- Holds a small submerged pump against the flat wall of its housing in a parts washer.
- The pump weighs 635 g (6.2 N) and stands upright, so its weight acts along the wall. It must not slide or rattle while running.
- Datum: the housing wall, on the pump's centreline. The pump is 70 mm wide and stands 52 mm out from the wall. A groove 20 mm wide and 1 mm deep runs round it, so the pump measures 68 mm across there, and the groove's front face is 51 mm from the wall.
- Two M4 studs stand on the wall, 47 mm to either side, level with the middle of the groove.
- On the tighter side there are 25 mm of flat wall beside the pump.
- It stays in solvent or water-based cleaner for its whole life.
- Production is 4,000 a year.

The pump has a groove round it, so a strap over it is the simplest hold. I cut it by laser from 1 mm stainless 304 and bend it to a hat shape. It lives in the cleaner and needs no coating there.

The strap is 19 mm wide and 69 mm across inside, which gives 0.5 mm play on each side in the groove. The groove's shoulders then keep the pump from sliding down.

The height is chosen to clamp. With the crown resting in the groove, the feet stand 0.5 mm off the wall. The nuts pull them down, and that draws the strap tight over the pump. At the full 52 mm the feet could touch first and leave the pump loose.

The feet are 20 mm long with 4.5 mm holes at 94 mm pitch. They end 20.5 mm from the pump's side, within the flat wall.

The part in OpenSCAD (millimetres):

```openscad
// Pump strap. It has play in the pump's groove, and its feet stand off the housing, so that the nuts draw it tight.

$fn = 96;

SHEET = 1;
M4_HOLE = 4.5;
PUMP_W = 70;
PUMP_D = 52;
STRAP_W = 20;
STRAP_PITCH = 94;
STRAP_DRAW = 0.5;
PLAY = 0.5;
FLANGE = 20;
eps = 0.1;

// The space above a hat's lower face, set in by inset. Its bends have an inside radius of t.
module hat_space(width, height, flange, t, inset = 0) {
    margin = 4 * t;
    offset(r = -t - inset) offset(r = 3 * t) offset(delta = -2 * t) {
        translate([-width / 2, 0])
            square([width, height + margin]);
        translate([-width / 2 - flange - margin, height - t])
            square([width + 2 * (flange + margin), t + margin]);
    }
}

// A hat section that lies on its crown.
module hat(width, height, flange, length, t) {
    rotate([90, 0, 0])
        linear_extrude(length, center = true)
            intersection() {
                difference() {
                    hat_space(width, height, flange, t);
                    hat_space(width, height, flange, t, inset = t);
                }
                translate([-width / 2 - flange, -t])
                    square([width + 2 * flange, height + 2 * t]);
            }
}

difference() {
    hat(PUMP_W + 2 * PLAY, PUMP_D - STRAP_DRAW, FLANGE, STRAP_W - 2 * PLAY, SHEET);
    for (x = [-1, 1] * STRAP_PITCH / 2)
        translate([x, 0, -eps])
            cylinder(d = M4_HOLE, h = PUMP_D - STRAP_DRAW + 2 * eps);
}
```
